In a toy's battery case, two AA cells lie side by side, pointing opposite ways. At one end a single contact must join the plus pole of one to the minus end of the other. Yearly number: 40,000.

Datum: middle of the slot's floor.
- The contact slides down a plastic slot 25.8 mm wide, made for 0.3 mm sheet. A catch snaps over its top edge 10.1 mm up.
- Cell axes: 7.3 mm to each side, 5.9 mm up.
- Lips at the slot's edges stop the body of a cell 1.3 mm in front of the sheet, so that a reversed cell's flat end makes no contact. The plus pole stands about 1.2 mm proud of the cell.
- At the minus side a coil spring, 4.5 mm inside, is soldered on and must sit centred.
- Spring force is about 6 N on each cell. Current is 0.25 A running and 0.75 A at the fuse.
- It must not tarnish in years of storage.

The plus pole stops 0.1 mm short of a flat sheet, so the contact has to come forward to meet it. A dome 0.5 mm high does that, and is still 0.8 mm out of reach of a reversed cell's flat end.

The same dome on the other side centres the spring: its foot is 4.4 mm across, inside the coil's 4.5 mm. So one shape of punch serves both poles.

Brass strip of 0.3 mm is embossed and blanked in one die. It solders easily, and nickel plating keeps the surface bright. The blank is 25.6 × 10 mm with 1 mm corners, which leaves 0.1 mm at each side of the slot and under the catch.

With 3 mm² of section between the cells, its resistance is about 0.3 milliohm, which does not matter at 0.75 A.

CAD program (build123d, mm):

```python
"""Bridge contact. Joins the two cells in series.

The origin is the middle of its lower edge, on its back. Y points up the slot, Z toward the cells.
"""

from build123d import *

STANDING = (Align.CENTER, Align.CENTER, Align.MIN)
PACK = (35.2, 67, 18.4)
PACK_CORNER = 3
PACK_SEAM = PACK_CORNER - PACK[2] / 2  # the slot's floor, from the middle of the battery case
CELL_X, CELL_Z = 7.3, -0.3
CONTACT = 0.3
CONTACT_HEIGHT = 10
CONTACT_CORNER = 1
CONTACT_DOME = (3.4, 0.5)  # meets a plus pole between the lips, which keep a reversed cell off; or centres a spring
TERMINAL_WIDTH = 11
BRIDGE_WIDTH = 2 * CELL_X + TERMINAL_WIDTH
TERMINAL_HOLE = 1
SIDES = (1, -1)  # one cell, the other
TO_BACK = (Align.CENTER, Align.MIN)
BRIDGE_DOMES = [(s * CELL_X, CELL_Z - PACK_SEAM) for s in SIDES]
width = BRIDGE_WIDTH
domes = BRIDGE_DOMES
eyes = ()

top, rise = CONTACT_DOME[0] / 2, CONTACT_DOME[1]
with BuildPart() as part:
    with BuildSketch():
        RectangleRounded(width, CONTACT_HEIGHT, CONTACT_CORNER, align=TO_BACK)
        for eye in eyes:
            with Locations(eye):
                Circle(TERMINAL_HOLE / 2, mode=Mode.SUBTRACT)
    extrude(amount=CONTACT)
    for level, mode in ((CONTACT, Mode.ADD), (0, Mode.SUBTRACT)):
        with Locations(*[(x, y, level) for x, y in domes]):
            Cone(top + rise, top, rise, align=STANDING, mode=mode)

result = part.part
```
